An infrared range sensor looks straight ahead through the rounded nose of a pool robot. This part lets it see out and closes the hole round it.

Take y aft and z up. The nose is a cylinder of 75.5 mm radius, its axis across the robot at y -133, z 79. The hole is centred at z 124.5 and runs along y. At y -206 it would measure 35.7 x 22.7 mm with 3.5 mm corners, and it narrows by 3 degrees a side going aft. The sensor's face is 24 x 11 mm, square to y, and is bonded on at y -178.4.

Outside, the part must end flush with the nose, with no ledge to catch leaves. It sees sun, chlorine and knocks against pool walls. Two per robot, 40,000 a year.

At the hole's height the nose slopes by asin(45.5 / 75.5) = 37 degrees. A pane flush with it would throw part of the beam aside. So the pane sits at the bottom of a funnel, square to the sensor, and only the funnel's rim follows the nose.

The part is one moulding in infrared-clear polycarbonate, which stands knocks better than acrylic. The pane is 1.6 mm thick, from y -180 to -178.4, and the sensor is bonded to its back. The funnel's walls are 1.4 mm. At the pane the opening is still about 30 x 17 mm, which clears the 24 x 11 mm sensor by 3 mm all round.

The outside has the hole's 3 degree taper, with 0.05 mm for adhesive. It goes in from the front, but the taper is no stop for it: pushed in until it wedges, it would sit 0.05 / tan 3° = 0.95 mm too deep and leave a ledge. So a nest of the nose's radius is held over the front, and the window is pressed forward against it until the adhesive has set. The same taper lets the polished core leave the funnel.

CAD program (build123d, mm):

```python
"""Front window. Infrared-clear: a funnel flush with the nose, and the pane at its bottom."""

import math
from build123d import *

DRAFT = 1.0
AXLE_Y, AXLE_Z = 133, 79
NOSE_R = 75.5
EYE_Z = 124.5
EYE_W = 34
EYE_H = 21
EYE_Y = -180
CUT, KEEP = Mode.SUBTRACT, Mode.INTERSECT


def side_plane(x):
    """Sketches on it are in (y, z); it faces +x."""
    return Plane.YZ.offset(x)


def front_plane(y):
    """Sketches on it are in (x, z); it faces -y."""
    return Plane.XZ.offset(-y)


def outline(points, plane=Plane.XY):
    """A closed sketch that faces along its plane. A point's third number rounds that corner."""
    face = Face(Wire.make_polygon([(p[0], p[1], 0) for p in points]))
    for x, y, radius in (p for p in points if len(p) == 3):
        face = face.fillet_2d(radius, [face.vertices().sort_by_distance((x, y, 0))[0]])
    return plane * (face if face.normal_at().Z > 0 else -face)


def oblong(width, length, radius=0, plane=Plane.XY, at=(0, 0)):
    corners = [(at[0] + a * width / 2, at[1] + b * length / 2) for a, b in ((-1, -1), (1, -1), (1, 1), (-1, 1))]
    return outline([(*corner, radius) for corner in corners] if radius else corners, plane)


def disc(diameter, plane=Plane.XY, at=(0, 0)):
    return plane * Face(Wire.make_circle(diameter / 2)).translate((*at, 0))


def drafted(face, length, draft=DRAFT):
    """A sketch drawn out along its normal (against it, for a negative length), narrowing by the draft."""
    normal = face.normal_at() * math.copysign(1, length)
    plane = Plane(face.center(), z_dir=normal)
    flat = plane.to_local_coords(face if length > 0 else -face)
    flat = Face(flat.outer_wire())
    flat = flat if flat.normal_at().Z > 0 else -flat
    return plane * Solid.extrude_taper(flat, (0, 0, abs(length)), draft)


def slab(x, y, z):
    (x0, x1), (y0, y1), (z0, z1) = sorted(x), sorted(y), sorted(z)
    return Solid.make_box(x1 - x0, y1 - y0, z1 - z0, Plane((x0, y0, z0)))


def eye_opening(grow=0.0):
    """The funnel of a front sensor window, about x = 0."""
    return drafted(oblong(EYE_W + 1.6 + 2 * grow, EYE_H + 1.6 + 2 * grow, 3.5 + grow, front_plane(-206), (0, EYE_Z)), -206 - EYE_Y - 1.6, 3)


with BuildPart() as window:
    add(eye_opening())
    extrude(disc(2 * NOSE_R, side_plane(-30), (-AXLE_Y, AXLE_Z)), 60, mode=KEEP)
    add(eye_opening(-1.4) & slab((-30, 30), (-220, EYE_Y), (0, 200)), mode=CUT)

result = window.part
```
